One long screw locks the removable tail of a camera airplane, and it needs a head that fingers can turn in the field, say to 0.3 N m.

The screw is stainless, M4 x 0.7. Its end lies 8 mm behind the tail fitting's rear face, which is the datum. The last 10 mm are threaded, and the last 1.2 mm taper. The head stays on it for good. It tightens against that rear face: glass-filled nylon, about 17 mm flat, 21 across the outside, with a 4.4 mm hole. The wall there is only 2 mm thick, but a column 8.6 mm across backs it round the hole. Behind it is open air; stay inside the fitting's outline and within 20 mm of length. Dew, dust and sun. 2,000 a year, one for each airplane.

A round piece 14 mm across, at 2,000 a year, is bar work: turned, knurled, tapped and parted off. I choose aluminium 6061-T6 because it sits at the very end of the tail, where every gram counts against the balance. Left bare, it stands the dew.

The neck is 9 mm across and 5 long. It presses almost exactly on the column behind the fitting's thin wall, so tightening doesn't bend that wall. At 0.3 N m the screw pulls with roughly 375 N, which is about 8 MPa on the nylon.

The head is 14 mm across and 9 long, room enough for two fingers and well inside the 21 mm outline. Both its edges are broken by 0.5 mm. On a smooth rim 0.3 N m takes 21 N of friction at each finger, which is a pinch of about 70 N at a friction coefficient of 0.3, and more with dew on it. That is too much for many hands, so the rim has a straight knurl, rolled in the same lathe: 55 grooves at 0.8 mm pitch, 0.3 mm deep. Their sides stand at 45 degrees, so skin that bears on them pushes round as hard as it is pinched. If they carry only half of the pinch, and the lands between them the rest, about 33 N is enough, and 43 N if dew took away all the friction. The M4 thread goes right through, which is easier to tap than a blind hole. The screw reaches 8 mm into it, with 6.8 mm of full thread, and is glued there so that the head can also unscrew it.

The part in FreeCAD (millimetres):

```python
"""Tail knob."""

import FreeCAD as App
import Part
from FreeCAD import Vector

LOCK_ROD_D = 4
KNOB_D = 14
KNOB_L = 14
KNOB_NECK_D = 9
KNOB_NECK_L = 5
KNURL_GROOVES = 55  # 0.8 pitch
KNURL_DEPTH = 0.3

origin = Vector(0, 0, 0)
z_axis = Vector(0, 0, 1)

points = [
    (LOCK_ROD_D / 2, 0),
    (KNOB_NECK_D / 2, 0),
    (KNOB_NECK_D / 2, KNOB_NECK_L),
    (KNOB_D / 2 - 0.5, KNOB_NECK_L),
    (KNOB_D / 2, KNOB_NECK_L + 0.5),
    (KNOB_D / 2, KNOB_L - 0.5),
    (KNOB_D / 2 - 0.5, KNOB_L),
    (LOCK_ROD_D / 2, KNOB_L),
]
profile = Part.makePolygon([Vector(x, 0, z) for x, z in points + points[:1]])
knob = Part.Face(profile).revolve(origin, z_axis, 360)
# turn the seam into a groove, so that it splits no land of the knurl
knob = knob.rotated(origin, z_axis, 180 / KNURL_GROOVES + 1)

# straight knurl: 90 degree grooves that run out in the broken edges
r = KNOB_D / 2
triangle = Part.makePolygon([
    Vector(r - KNURL_DEPTH, 0, KNOB_NECK_L),
    Vector(r + 0.05, -KNURL_DEPTH - 0.05, KNOB_NECK_L),
    Vector(r + 0.05, KNURL_DEPTH + 0.05, KNOB_NECK_L),
    Vector(r - KNURL_DEPTH, 0, KNOB_NECK_L),
])
groove = Part.Face(triangle).extrude(Vector(0, 0, KNOB_L - KNOB_NECK_L))
grooves = [groove.rotated(origin, z_axis, (180 + 360 * i) / KNURL_GROOVES) for i in range(KNURL_GROOVES)]

result = knob.cut(grooves)
Part.show(result)
```
